The control box of a packing machine holds 220 V instruments and is wired from behind, so its rear needs a cover that a fitter can remove. The box is 395 mm wide and 210.8 mm high and stands on a painted deck. From its lower left corner, seen with x along the width, M4 nuts sit at x 45 and 350, at heights of 11 and 199.8 mm, in 20 mm flanges along the bottom and top. The sides end in the same plane as the flanges. No load acts on it beyond handling. One for each of 300 machines a year.

The flanges and sides already form a flat, stiff frame, so the cover can be a plain sheet with no folds. I use 1.5 mm low-carbon steel, laser cut. It stays flat over the 305 mm between screws, and as metal it can be earthed through toothed washers under the screw heads.

It is the full 395 mm wide, so it hides the sides' edges. In height it stops 0.5 mm short at top and bottom. That keeps its lower edge off the deck's paint and its upper edge below the box's top. The corners have a 2 mm radius so that they don't cut a hand when the cover is off.

Four 4.5 mm holes over the M4 nuts leave 0.25 mm all round for the flanges' folding errors. Powder coating finishes it.

The model, in CadQuery:

```python
"""Control back."""

import math
import cadquery as cq

CLEAR = {3: 3.4, 4: 4.5, 5: 5.5, 6: 6.6, 8: 9, 10: 11}
BODY_T = 1.5
DECK = 850
BOX_X = (695, 1090)
BOX_NOSE = (472, 923)
FACE_H = 152
FACE_TILT = 25
BOX_TOP = BOX_NOSE[1] + FACE_H * math.cos(math.radians(FACE_TILT))
BOX_SCREWS = [(x, z) for x in (740, 1045) for z in (DECK + 11, BOX_TOP - 11)]

# Sketched in the machine's coordinates, with the piece's own origin at (BOX_X[0], DECK)
result = (
    cq.Workplane("XZ", origin=(-BOX_X[0], 0, -DECK))
    .moveTo((BOX_X[0] + BOX_X[1]) / 2, (DECK + BOX_TOP) / 2)
    .rect(BOX_X[1] - BOX_X[0], BOX_TOP - DECK - 1)
    .extrude(BODY_T)
    .edges("|Y")
    .fillet(2)
    .pushPoints(BOX_SCREWS)
    .circle(CLEAR[4] / 2)
    .cutThruAll()
)
```
